- Drives a track wheel of an underwater cleaning robot from its motor shaft.
- Datum: the shoulder on the shaft where its flats begin; distances run outward from there.
- Shaft: 10 mm diameter with two flats 7 mm apart, ending at 7.1 mm. An M4 screw with a 12 mm washer goes into its end.
- Wheel: internal ring gear, module 1.5, 90 teeth, 20° pressure angle, from 4.1 to 12.1 mm. Its axis is 51 mm from the shaft's.
- The wheel's web leaves room up to 18 mm.
- On the inner side, ribs of the side frame pass behind the teeth; they end at 2.1 mm from the datum.
- Torque 0.9 N·m, and 1.8 N·m for moments when the track is blocked; 113 rpm, both ways.
- Runs in pool water with some sand, without grease.
- 100,000 a year.

The centre distance fixes the count: 90 − 2 × 51 / 1.5 = 22 teeth. I mould the gear in acetal, which runs wet and hardly swells. The teeth are thinned by 0.15 mm for backlash.

The 8 mm wide teeth overlap the ring gear by 6.9 mm. At 1.8 N·m the tooth force is 1.8 / 0.0165 = 109 N, and the root stress 109 / (6.9 × 1.5 × 0.33) = 32 MPa.

The hub is 15 mm in diameter and 7.1 mm long, as long as the flats, so the washer holds it against the shoulder. Its bore has flats 7.1 mm apart. Each flat takes about 380 N at the peak, or 15 MPa on average over the half that bears.

A pocket in the outer face leaves a 3 mm web and a rim of about 2.3 mm under the teeth. It also makes room for washer and screw.

CAD program (FreeCAD, mm):

```python
"""Pinion. Sits on the flats of the drive shaft and turns the ring gear.

z points outward from the inner face of the teeth, which lies 3 mm outward of the shaft's shoulder: the shoulder is at z = -3.
"""

import math
import FreeCAD as App
import Part
from FreeCAD import Vector

DRAFT = 1
MODULE, BACKLASH, GEAR_X, GEAR_WIDTH = 1.5, 0.3, 156.5, 8
PINION_TEETH = 22
GEAR_SCREW_X = 160.6
NOSE_END = 153
SHAFT_D = 10
SHAFT_FLATS = 7


def slope(angle):
    return math.tan(math.radians(angle))


def polar(r, angle):
    return Vector(r * math.cos(math.radians(angle)), r * math.sin(math.radians(angle)), 0)


def cone(d, z0, z1, draft):
    """A boss or core pin of diameter d at z0, narrowing toward z1."""
    height = abs(z1 - z0)
    return Part.makeCone(d / 2, d / 2 - height * slope(draft), height, Vector(0, 0, z0), Vector(0, 0, z1 - z0))


def teeth(count, thick=-BACKLASH / 2, add=1, ded=1.25):
    """An involute outline of 20 degrees with a tooth on +x."""
    pitch = MODULE * count / 2
    base = pitch * math.cos(math.radians(20))
    root, tip = pitch - ded * MODULE, pitch + add * MODULE

    def half(r):
        angle = math.acos(min(base / r, 1))
        return math.degrees((math.pi * MODULE / 2 + thick) / (2 * pitch) + slope(20) - math.radians(20) - math.tan(angle) + angle)

    radii, edges = (root, (root + tip) / 2, tip), []
    for k in range(count):
        turn = 360 * k / count
        rising = [polar(r, turn - half(r)) for r in radii]
        falling = [polar(r, turn + half(r)) for r in radii[::-1]]
        edges += [Part.Arc(*rising).toShape(),
                  Part.LineSegment(rising[-1], falling[0]).toShape(),
                  Part.Arc(*falling).toShape(),
                  Part.LineSegment(falling[-1], polar(root, turn + 360 / count - half(root))).toShape()]
    return Part.Face(Part.Wire(edges))


pinion = teeth(PINION_TEETH).extrude(Vector(0, 0, GEAR_WIDTH))
pinion = pinion.cut(cone(MODULE * PINION_TEETH - 8.4, GEAR_WIDTH, 3, DRAFT))
boss = Part.makeCylinder((SHAFT_D + 5) / 2, GEAR_SCREW_X - GEAR_X - 2, Vector(0, 0, 2))
nose = cone(SHAFT_D + 5, 0, NOSE_END + 0.5 - GEAR_X, 0.5)
pinion = pinion.fuse(boss).fuse(nose).removeSplitter()

bore = Part.makeCylinder(SHAFT_D / 2 + 0.05, 10, Vector(0, 0, -4))
flats = Part.makeBox(SHAFT_FLATS + 0.1, 20, 10, Vector(-(SHAFT_FLATS + 0.1) / 2, -10, -4))
pinion = pinion.cut(bore.common(flats))

result = pinion
Part.show(result)
```
